Every truck of a freezer forklift series must show its capacity, mass, voltage and serial number where an inspector can read them at arm's length, for as long as the truck lives. The plate sits on a flat painted steel side panel, 1.9 mm thick, with its centre 72 mm behind the panel's folded front edge, and the panel must not be pierced there; it meets frost, condensation, cleaning and passing gloves at temperatures down to −25 °C, and 200 are needed a year.

With no holes allowed in the panel, the plate is glued, so it should be light, flat and free of rust. Aluminium 5052-H32 meets that, and anodising gives a hard surface that survives cleaning.

It measures 88 × 80 mm, enough for a few lines of large type. A blank plate would show none of the four data, so it carries capacity (1200 kg at 500 mm), mass, voltage (24 V) and serial number, a line each, in black characters 4 mm high. They are inkjet-printed into the open anodised layer, which is then sealed, so that cleaning can't wear them off. Inkjet needs no screen or stamp for the new serial number on each plate. Its front edge ends 28 mm behind the panel's fold, so the whole back lies on flat sheet and the glue has full contact.

At 0.76 mm it stands hardly proud of the paint, and there is little edge for a glove or ice scraper to catch. The corners have a 3 mm radius for the same reason, since glued plates start to peel at sharp corners. Laser cutting needs no tool at this number, and tumbling takes off the burr before anodising.

Aluminium shrinks more than steel in the cold, but over 88 mm and 45 °C the difference is only about 0.05 mm, which the glue takes up.

The part in build123d (millimetres):

```python
"""Rating plate."""

from build123d import *

RATING_W = 88
RATING_H = 80
RATING_T = 0.76


def plan(z=0, x=0, y=0):
    """A sketch plane for (x, y) at height z; the point (x, y) is the piece's origin."""
    return Plane(origin=(-x, -y, z))


def outline(plane, corners):
    """A sketch through corners (u, v) or (u, v, radius)."""
    with BuildSketch(plane) as sketch:
        Polygon(*[c[:2] for c in corners], align=None)
        for u, v, *radius in corners:
            if radius and radius[0]:
                fillet(sketch.vertices().sort_by_distance((u, v, 0))[0], radius[0])
    return sketch.sketch


def oblong(u0, u1, v0, v1, r=0):
    return [(u0, v0, r), (u1, v0, r), (u1, v1, r), (u0, v1, r)]


def pad(plane, corners, thick, mode=Mode.ADD):
    extrude(outline(plane, corners), amount=thick, dir=plane.z_dir, mode=mode)


def block(x0, x1, y0, y1, z0, z1, r=0, mode=Mode.ADD):
    pad(plan(z0), oblong(x0, x1, y0, y1, r), z1 - z0, mode)


# Capacity, mass, voltage and serial number are printed 4 mm high, in black, before the anodised layer is sealed
with BuildPart() as part:
    block(-RATING_W / 2, RATING_W / 2, -RATING_H / 2, RATING_H / 2, 0, RATING_T, 3)

result = part.part
```
